- Carries an action camera under a drone's nose and tilts with it.
- Camera: body 62 wide, 45 high and 24.5 deep, with 7 mm corner radii. Its lens cover, 28 square and 8 proud, is 14 to one side of the middle and 5.5 below it. It goes in from the rear, and a door with foam strips shuts it in, 1.35 behind the body.
- Keep free: the USB socket and a button on the two sides, 12 and 5 above the camera's middle, a shutter button underneath, 15 off centre, the display and lens in front.
- Hinge above: three fixed fingers, 3 thick, 6.4 apart, with ends of 7.5 radius, on an M5 screw.
- The tilt ends at 73° up and 20° down, where the frame meets the fixed part: up, its base's front edge, 18 before the axis and 9 above it; down, a heel on the middle finger, 5 to 15 behind the axis and 7.2 below it.
- Nothing may reach more than 75 from the hinge axis.
- A rock can push the front back with 50 N at the camera's middle.
- Ten are needed yearly.

The camera has to be wrapped but stay usable, so this is a box with windows. PA12 powder printing makes it in one piece with its hinge; the fingers lie flat in the layers.

The pocket has 0.3 mm play and 3 mm walls. A lip 1.5 mm thick overlaps the camera's front edge by 2 mm and leaves lens and display open. The camera's round corners leave solid nylon in the frame's, and the door's four pilot holes go there, 1.8 mm wide and 6.5 mm deep.

Two fingers, 3 mm thick at 6.4 mm pitch, fit between the fixed three. The camera's middle hangs 40 mm below the axis, so a knock brings 2 N m. At the screw hole that is 9 MPa in the two fingers. A 3 mm plinth spreads them on the roof, between two windows that save weight. The plinth's rear edge meets the heel at 20° down, and the roof's front edge meets the base at 73° up, so neither edge may move.

The lowest corner stays within 68 mm of the axis.

CAD program (CadQuery, mm):

```python
"""Camera frame."""

import cadquery as cq

SMALL_PILOT = 1.8
LEAD_IN = 0.4
FINGER_T = 3
FINGER_R = 7.5
FINGER_PLAY = 0.2
PIVOT_HOLE = 5.4
FINGER_PITCH = FINGER_T + FINGER_PLAY
CAMERA_SIZE, CAMERA_DEPTH, CAMERA_R, CAMERA_Z, CAMERA_FRONT = (62, 45), 24.5, 7, -40, -12.5
FRAME_WALL = 3
FRAME_PLAY = 0.3
FRAME_LIP = 1.5
FRAME_SIZE = tuple(v + 2 * (FRAME_WALL + FRAME_PLAY) for v in CAMERA_SIZE)
FOAM_SIZE = (4, 26, 2)
FOAM_SQUEEZE = 0.65
DOOR_Y = CAMERA_FRONT + CAMERA_DEPTH + FOAM_SIZE[2] - FOAM_SQUEEZE
DOOR_SCREWS = [(x, CAMERA_Z + z) for x in (31, -31) for z in (22.5, -22.5)]


def finger(foot_z):
    """From the pivot to foot_z, which lies inside its base."""
    return (
        cq.Workplane("YZ", origin=(-FINGER_T / 2, 0, 0))
        .moveTo(-FINGER_R, foot_z)
        .lineTo(-FINGER_R, 0)
        .threePointArc((0, FINGER_R), (FINGER_R, 0))
        .lineTo(FINGER_R, foot_z)
        .close()
        .moveTo(0, 0)
        .circle(PIVOT_HOLE / 2)
        .extrude(FINGER_T)
        .faces("|X")
        .edges()
        .chamfer(LEAD_IN)
    )


def facing(y):
    """An upright plane through the camera's middle, looking forward."""
    return cq.Workplane("XZ", origin=(0, y, CAMERA_Z))


back, depth, roof = DOOR_Y, DOOR_Y - CAMERA_FRONT, CAMERA_Z + FRAME_SIZE[1] / 2

frame = facing(back).rect(*FRAME_SIZE).extrude(depth + FRAME_LIP).edges("|Y").fillet(4)
frame = frame.faces("<Y").edges().fillet(1.4)

cavity = (
    facing(back)
    .rect(*[v + 2 * FRAME_PLAY for v in CAMERA_SIZE])
    .extrude(depth)
    .edges("|Y")
    .fillet(CAMERA_R + FRAME_PLAY)
)
frame = frame.cut(cavity)
frame = frame.newObject(frame.faces(">Y").val().innerWires()[0].Edges()).chamfer(LEAD_IN)

opening = (
    facing(back)
    .rect(*[v - 4 for v in CAMERA_SIZE])
    .extrude(2 * depth)
    .edges("|Y")
    .fillet(CAMERA_R - 2)
)
frame = frame.cut(opening)

# windows for the socket and the side button
side_windows = (
    cq.Workplane("XY")
    .box(2 * FRAME_SIZE[0], 14, 24)
    .edges("|X")
    .fillet(3)
    .translate((0, 0, CAMERA_Z + 5))
)
# window for the shutter button
shutter_window = (
    cq.Workplane("XY", origin=(0, 0, CAMERA_Z))
    .rect(CAMERA_SIZE[0] - 2 * CAMERA_R, 17)
    .extrude(-FRAME_SIZE[1])
    .edges("|Z")
    .fillet(4)
)
# and two beside the fingers
top_windows = (
    cq.Workplane("XY", origin=(0, 0, CAMERA_Z))
    .pushPoints([(-19, 0), (19, 0)])
    .rect(12, 14)
    .extrude(FRAME_SIZE[1])
    .edges("|Z")
    .fillet(3)
)
frame = frame.cut(side_windows).cut(shutter_window).cut(top_windows)

for x in (-FINGER_PITCH, FINGER_PITCH):
    frame = frame.union(finger(roof).translate((x, 0, 0)))
frame = frame.union(
    cq.Workplane("XY", origin=(0, 0, roof)).box(
        2 * FINGER_PITCH + FINGER_T + 8, 2 * FINGER_R + 4, 3, centered=(True, True, False)
    )
)

pilots = (
    cq.Workplane("XZ", origin=(0, back, 0))
    .pushPoints(DOOR_SCREWS)
    .circle(SMALL_PILOT / 2)
    .extrude(6.5)
)
result = frame.cut(pilots)
```
